- One of two discs on a common axle that hold up the top run of a rubber track.
- Datum: the plane midway between both discs; distances run outward along the axle.
- Axle: 16 mm seat from 35.5 to 62, then an M12 thread from 65 to 80 for a flanged nut 12 high.
- Bearing: the inner ring's face is at 36, about 27 mm across. The disc is clamped against it.
- Standing hub: 50 mm across, ends at 36. The disc mustn't touch it.
- Track: its smooth running band lies between the lugs, which end at 37, and the edge at 75. The lugs are 18 high.
- A fixed plate of 31 mm radius surrounds the axle between 25 and 30; the lugs pass over it.
- Load: 180 N. Wet, muddy, -20 to 60 °C.
- 800 a year.

The lugs decide the diameter. They hang 18 mm below the track and must pass the plate's 31 mm radius, so the roller needs more than 98 mm. I make it 102, which leaves 2 mm.

The tread is 25 wide, from 40 to 65. That keeps it 3 mm from the lugs and lets the nut clamp the disc beyond the end of the seat. A 26 mm collar reaches 4 mm inward to the bearing's inner ring, so the boss clears the standing hub by 4 mm.

With only 180 N to carry, light 6061 suits. It is turned from bar and left bare, as 6061 stands the wet. A recess 6 deep on each side leaves a 13 mm web and takes off about 150 g. Eight 9 mm holes remove a little more.

The part in OpenSCAD (millimetres):

```openscad
// Return roller. z runs outward from the tread's inner face, which lies 40 from the plane midway between both discs.

$fn = 144;

ROLLER_D = 102;
WHEEL_W = 25;
WHEEL_IN = 40;
DISH = 6;
HUB_HALF = 36;

eps = 0.01;

// The half section of a dish, open past its face at z = 0.
module dish_section(dish, boss) {
    offset(r = 3, $fn = 48) offset(delta = -3)
        translate([boss / 2, -DISH])
            square([(dish - boss) / 2, 2 * DISH]);
}

// One disc of a twin wheel, dished on both sides. Its collar bears on the bearing's inner ring.
module wheel_disc(d, dish, boss, holes, hole, circle) {
    collar = HUB_HALF - WHEEL_IN;
    difference() {
        rotate_extrude()
            difference() {
                polygon([
                    [8, collar + 0.5], [8.5, collar],
                    [13 - 0.3, collar], [13, collar + 0.3],
                    [13, 0],
                    [d / 2 - 2, 0], [d / 2, 2],
                    [d / 2, WHEEL_W - 2], [d / 2 - 2, WHEEL_W],
                    [8.5, WHEEL_W], [8, WHEEL_W - 0.5]
                ]);
                dish_section(dish, boss);
                translate([0, WHEEL_W]) mirror([0, 1]) dish_section(dish, boss);
            }
        for (i = [0 : holes - 1])
            rotate([0, 0, i * 360 / holes])
                translate([circle, 0, -eps])
                    cylinder(d = hole, h = WHEEL_W + 2 * eps);
    }
}

wheel_disc(d = ROLLER_D, dish = 91, boss = 48, holes = 8, hole = 9, circle = 37);
```
